Two steel vacuum pipes run along the top of a lifter's boom, and they need a support near each end. The boom is a square steel tube 100 mm wide, and its top is flat for 42 mm either side of the centreline. Each pipe is 10 mm in diameter, with its axis 28 mm above the boom's top and 22 mm from the centreline. Pipes are slid in lengthwise after the boom has been painted. Between the two supports they also pass through the boom's lifting eye, and a compression union at the boom's tail then keeps them from sliding. The support carries only their weight and the light pull of a coiled hose. Indoors; 300 a year.

With so little load, the pipes' positions and the flat of the boom settle the shape. I chose a small upright plate set across the boom, laser-cut from 5 mm S355, welded along its foot and painted with the boom.

It is 68 mm wide. That stays within the 84 mm flat, so the weld runs on a level face and never climbs the tube's rounded corners. The width also leaves 6.7 mm of steel outside each pipe hole. The 40 mm height leaves the same above.

The holes are 10.5 mm. The 0.5 mm of clearance lets a long pipe thread through several supports that aren't perfectly in line after welding, and it allows for some paint in the hole. Closed holes hold the pipes without clips or screws. The two upper corners are rounded to 10 mm, because hands and hoses pass there.

The model, in build123d:

```python
"""Pipe post, drawn lying flat: x runs across the boom from its centreline, y up from its top, z along it.
BOOM_V (the tube's axis) and PIPE_V (the pipes') are heights above the boom's pivot."""

from math import radians, sin, tan
from build123d import *

CUT = Mode.SUBTRACT
SIDES = (-1, 1)  # right, left
BOOM_V = 162
OUTER = 100
BOOM_TOP = BOOM_V + OUTER / 2
PIPE_V = 240
PIPE_Y = 22
PIPE_D = 10


def cornered(corners):
    """A face through corners (x, y) or (x, y, radius)."""
    points, runs = [Vector(c[0], c[1]) for c in corners], []
    for k, (corner, p) in enumerate(zip(corners, points)):
        a, b = (points[k - 1] - p).normalized(), (points[(k + 1) % len(points)] - p).normalized()
        r, half = corner[2] if len(corner) > 2 else 0, radians(a.get_angle(b)) / 2
        runs.append((p + a * (r / tan(half)), p + (a + b).normalized() * (r / sin(half) - r), p + b * (r / tan(half))) if r else (p,))
    return joined(runs)


def joined(runs):
    """A face from points and three-point arcs, with straight lines between them."""
    runs, edges = [[Vector(*p) for p in run] for run in runs], []
    for run, after in zip(runs, runs[1:] + runs[:1]):
        if len(run) == 3:
            edges.append(Edge.make_three_point_arc(*run))
        if (run[-1] - after[0]).length > 1e-5:
            edges.append(Edge.make_line(run[-1], after[0]))
    face = Face(Wire(edges))
    return face if face.normal_at().Z > 0 else -face


def holes(d, *places):
    with Locations(*places):
        Circle(d / 2, mode=CUT)


def pipe_holes():
    holes(PIPE_D + 0.5, *((side * PIPE_Y, PIPE_V - BOOM_TOP) for side in SIDES))


with BuildPart() as post:
    with BuildSketch():
        add(cornered([(-34, 0), (34, 0), (34, 40, 10), (-34, 40, 10)]))
        pipe_holes()
    extrude(amount=5)

result = post.part
```
